Disposable tips seat on this part of an electronic pipette, and users take it off by hand to clean it. Distances are from the end that enters the tip: the tip's bore, 7.4 mm at its rim and narrowing 0.07 mm per mm, goes on 9 mm deep and must seal with about 10 N; a filter insert with a 6 mm flange sits in the mouth, its skirt 4.40 mm at the flange and 4.26 mm at its end, 7.5 mm in, where alone it grips; from behind comes a 3.95 mm tube with an M3 thread from 16 to 22 mm, an O-ring of 1 mm cord on a 2.4 mm root from 22 to 24 mm, and a 7 mm clip at 32 mm. It passes through an 8 mm sleeve, takes 25 N backward, and meets ethanol and splashed samples; 10,000 are made a year.

Sealing a tip with only 10 N sets the outside. The cone is 6.8 mm at its end and widens 0.07 mm per mm like the tip. At 9 mm deep the tip's bore is 7.4 − 0.63 = 6.77 mm, so it is stretched by 0.03 mm. Only a 1 mm band near the end has this press; behind it the cone is 0.03 mm smaller and merely steadies the tip, so the push is not spent on a long fit. 

PVDF stands ethanol and most samples, and is tough enough for a thread. The nozzle is moulded, then reamed and tapped from behind.

The rear bore is 4.0 mm, which squeezes the O-ring to (4 − 2.4) / 2 = 0.8 mm, or by 20%. The thread runs 2 mm beyond the tube's end, so the nozzle seats on the clip.

The insert's seat narrows from 4.5 to 4.2 mm, and grips only the skirt's end.

CAD program (FreeCAD, mm):

```python
"""Nozzle. Z runs backward along its axis: the end that enters the tip is at z = -62, the back at z = -30."""

import FreeCAD as App
import Part
from FreeCAD import Vector

SLEEVE_END = -51
CONE_D = 6.8
CONE_L = 13
TAPER = 0.07
SEATED = 9
TIP_GAP = 2
CONE_END = SLEEVE_END - TIP_GAP - SEATED
BAND, BAND_RELIEF = (1.3, 2.1), 0.03  # the tip seals on a band at the cone's end, which 10 N can seat; the rest only steadies it
NOZZLE_BACK = -30
INSERT_SEAT = (4.5, 4.2, 8)
GUIDE_D = 4
THREAD_D = 3
PITCH = 0.5
THREAD_TO = -40
TAPPED_TO = -48


def turned(*profile):
    """A round piece from its (radius, height) corners."""
    points = [Vector(r, 0, z) for r, z in profile]
    face = Part.Face(Part.makePolygon(points + points[:1]))
    return face.revolve(Vector(0, 0, 0), Vector(0, 0, 1), 360)


def nozzle_profile(bore):
    """The nozzle's outside and the insert's seat, closed by the corners of its bore from the back."""
    (mouth, floor, depth), cone = INSERT_SEAT, lambda z, less=0: ((CONE_D + TAPER * z - less) / 2, CONE_END + z)
    return [(floor / 2, CONE_END + depth), (mouth / 2, CONE_END), (CONE_D / 2 - 0.2, CONE_END), cone(0.3), cone(BAND[0]), cone(BAND[1], BAND_RELIEF), cone(CONE_L, BAND_RELIEF),
            (3.65, NOZZLE_BACK), (GUIDE_D / 2 + 0.3, NOZZLE_BACK), *bore, (1.15, CONE_END + depth)]


result = turned(*nozzle_profile([(GUIDE_D / 2, NOZZLE_BACK - 0.8), (GUIDE_D / 2, THREAD_TO), (THREAD_D / 2, THREAD_TO), (THREAD_D / 2, TAPPED_TO), ((THREAD_D - PITCH) / 2, TAPPED_TO)]))
Part.show(result)
```
